A stack of disc springs pulls a tool holder into a milling spindle through this bar. It turns at 5,000 rpm and moves 3 mm at every tool change.
- Below: a gripper with an M5 thread 8 deep. Its upper face is the datum.
- 80 disc springs, bore 7.2, stand on a shoulder 7 above the datum. They are 88 long when free and 72.6 when fitted.
- Above them: a cap with 10 mm of M5 thread, then a 5.5 bore right through. Its underside must end 79.6 above the datum without measuring.
- The spindle's bore under the springs is 7.5.
- Spring force: 690 N clamped, 810 N released.
- The cap must be tightened while the gripper is out of reach inside the spindle.
- The discs rub on the bar. 300 a year.

Nothing here should depend on how far a thread is turned, so both ends have shoulders. They are 79.6 mm apart, and gripper and cap are tightened hard against them.

Between the shoulders the bar is 7 mm thick, which guides the discs with 0.2 mm of play. It is turned from 42CrMo4 bar; this stem is induction hardened and ground, because the discs slide on it.

The threaded upper end is 18 mm long for assembly. The free stack stands 15.4 mm above its fitted height, so 2.6 mm of bar still shows to catch the cap, which then presses the discs down by itself.

A 2.5 mm hexagon socket in the top end takes a key through the cap's bore and holds the bar while the cap is turned.

Both threads have a 3.8 mm relief at the shoulder, the weakest section. With a tool clamped, the springs load it with 690 / 11.3 mm² = 61 MPa, which leaves most of this steel's strength for tightening.

The part in CadQuery (millimetres):

```python
"""Drawbar. It stands upright along z; the datum, the gripper's upper face, is at z = 51."""

import math

import cadquery as cq

LEAD_IN = 0.5
STACK_Z = 58
STACK_L = 72.6
GRIP_Z = (29.5, 51)
STEM_D, STEM_THREAD, STEM_RELIEF, STEM_ENDS = 7, 5, (3.8, 1.5), (7.5, 18)
STEM_Z = (GRIP_Z[1], STACK_Z + STACK_L)  # the drawbar's shoulders, against which the gripper and the cap are tightened
STEM_KEY = (2.5, 3)

(low, high), (neck, relief), (key, key_depth) = STEM_Z, STEM_RELIEF, STEM_KEY
bar = (
    cq.Workplane("XY", origin=(0, 0, low))
    .circle(STEM_D / 2)
    .extrude(high - low)
    .faces(">Z")
    .edges()
    .chamfer(0.3)
)
for end, length in zip(("<Z", ">Z"), STEM_ENDS):  # a thread at each end, relieved at its shoulder
    bar = (
        bar.faces(end)
        .workplane()
        .circle(neck / 2)
        .extrude(relief)
        .faces(end)
        .workplane()
        .circle(STEM_THREAD / 2)
        .extrude(length - relief)
        .faces(end)
        .edges()
        .chamfer(LEAD_IN)
    )
bar = bar.faces(">Z").workplane().hole(key, key_depth + 1)
# a key through the cap holds the bar while the cap is tightened
bar = bar.faces(">Z").workplane().polygon(6, key / math.cos(math.pi / 6)).cutBlind(-key_depth)

result = bar
```
